On top of a robot's outer arm, this part holds the sockets for the user's lines and the head of the cable conduit, whose M36 gland with a 44 mm lock nut is the datum and pulls with about 10 N sideways, 250 mm up. It lies under a plastic cover with a window from x −82 to 26 and y ±27, which must show a 15-pin D-sub socket, four M12 air fittings, an M10 button and an M6 lamp, and M4 screws come down through the cover at x −88, y ±28 and x 34, y ±14. Two upright brackets with inner faces at y ±34 take the load through holes at x −62 and −26, 14 mm below the top; the cover's round end leaves a radius of 50 mm about x −2, and 1,500 are needed a year.

The conduit's pull must reach the brackets and not the plastic, so the panel is 2 mm steel with a flange bent down each side. The flanges are 56 mm long and 22 mm deep and lie flat against the brackets. They end 16 mm from the gland's axis, inside the 22 mm reach of its lock nut, so the gland's tilting moment enters the stiff, flanged part.

Laser cutting makes the openings for gland and sockets in one pass: 36.5 mm for the gland, four of 12.5 for the air fittings, the D-sub's cutout, and holes for button and lamp, all inside the window. Reliefs at the flange ends keep the bends from tearing.

The plate is 137 mm long and 68 wide. Its rear corners are cut off, because square ones would stand 53 mm from the centre of the cover's 50 mm end. Eight drilled 5.4 mm holes take press-in M4 nuts, since 2 mm of steel holds too little thread. The finish is black.

The model, in CadQuery:

```python
"""User panel."""

import cadquery as cq


def both_sides(*points):
    return [(x, side * y) for x, y in points for side in (1, -1)]


CENTRE = [(0, 0)]
CLINCH_HOLE = 5.4
JACK_HOLE = 3.2
SHEET = 2
BEND_RADIUS = 2
GLAND_THREAD = 36
FITTING_THREAD, DSUB_CUTOUT, DSUB_SPAN = 12, (11.4, 28), 33.3  # D-sub shell size A, IEC 60807
PANEL_SCREWS = both_sides((-88, 28), (34, 14))
PANEL_FROM, PANEL_TO, PANEL_HALF, PANEL_FLANGE = -95, 42, 34, 22
FITTINGS, DSUB_AT, BUTTON_AT, LAMP_AT = both_sides((-57, 13), (-37, 13)), (-75, 0), (-46, 0), (-62, 0)
BUTTON_THREAD, LAMP_THREAD = 10, 6
BRACKET_AT = -44
BRACKET_TOP = 56
BRACKET_EARS = 18
BRACKET_EAR_DROP = 14
PANEL_FLAT = PANEL_HALF - SHEET - BEND_RADIUS


def dsub_holes(at=(0, 0)):
    return [(at[0], at[1] + side * DSUB_SPAN / 2) for side in (1, -1)]


def user_panel_plan():
    """The flat top, with a relief at each end of its two flanges."""
    start, end = BRACKET_AT - BRACKET_TOP / 2, BRACKET_AT + BRACKET_TOP / 2
    side = [
        (PANEL_FROM, PANEL_HALF),
        (start - SHEET, PANEL_HALF),
        (start - SHEET, PANEL_FLAT - 1),
        (start, PANEL_FLAT - 1),
        (start, PANEL_FLAT),
        (end, PANEL_FLAT),
        (end, PANEL_FLAT - 1),
        (PANEL_TO - 9, PANEL_FLAT - 1),
        (PANEL_TO, PANEL_FLAT - 10),
    ]
    return side + [(x, -y) for x, y in side[::-1]]


def bent_section(corner, ways, legs):
    """A sheet bent square at an outer corner, its legs running the two ways."""
    (x, y), (i, j), (a, b) = corner, ways, legs
    bend = BEND_RADIUS + SHEET
    return (
        cq.Workplane("YZ", origin=(BRACKET_AT, 0, 0))
        .moveTo(x + i * a, y)
        .lineTo(x + i * bend, y)
        .tangentArcPoint((x, y + j * bend), relative=False)
        .lineTo(x, y + j * b)
        .lineTo(x + i * SHEET, y + j * b)
        .lineTo(x + i * SHEET, y + j * bend)
        .tangentArcPoint((x + i * bend, y + j * SHEET), relative=False)
        .lineTo(x + i * a, y + j * SHEET)
        .close()
    )


panel = cq.Workplane("XY").polyline(user_panel_plan()).close().extrude(-SHEET)

dsub_cutout = (
    cq.Workplane("XY")
    .center(*DSUB_AT)
    .rect(*DSUB_CUTOUT)
    .extrude(-SHEET)
    .edges("|Z")
    .fillet(2)
)
panel = panel.cut(dsub_cutout)

for d, points in (
    (GLAND_THREAD + 0.5, CENTRE),
    (FITTING_THREAD + 0.5, FITTINGS),
    (BUTTON_THREAD + 0.3, [BUTTON_AT]),
    (LAMP_THREAD + 0.3, [LAMP_AT]),
    (CLINCH_HOLE, PANEL_SCREWS),
    (JACK_HOLE, dsub_holes(DSUB_AT)),
):
    panel = panel.cut(cq.Workplane("XY").pushPoints(points).circle(d / 2).extrude(-SHEET))

for side in (1, -1):
    section = bent_section((side * PANEL_HALF, 0), (-side, -1), (2 * (SHEET + BEND_RADIUS), PANEL_FLANGE))
    panel = panel.union(section.extrude(BRACKET_TOP / 2, both=True))

ear_holes = (
    cq.Workplane("XZ", origin=(BRACKET_AT, 0, -BRACKET_EAR_DROP))
    .pushPoints([(s * BRACKET_EARS, 0) for s in (1, -1)])
    .circle(CLINCH_HOLE / 2)
    .extrude(PANEL_HALF, both=True)
)

result = panel.cut(ear_holes)
```
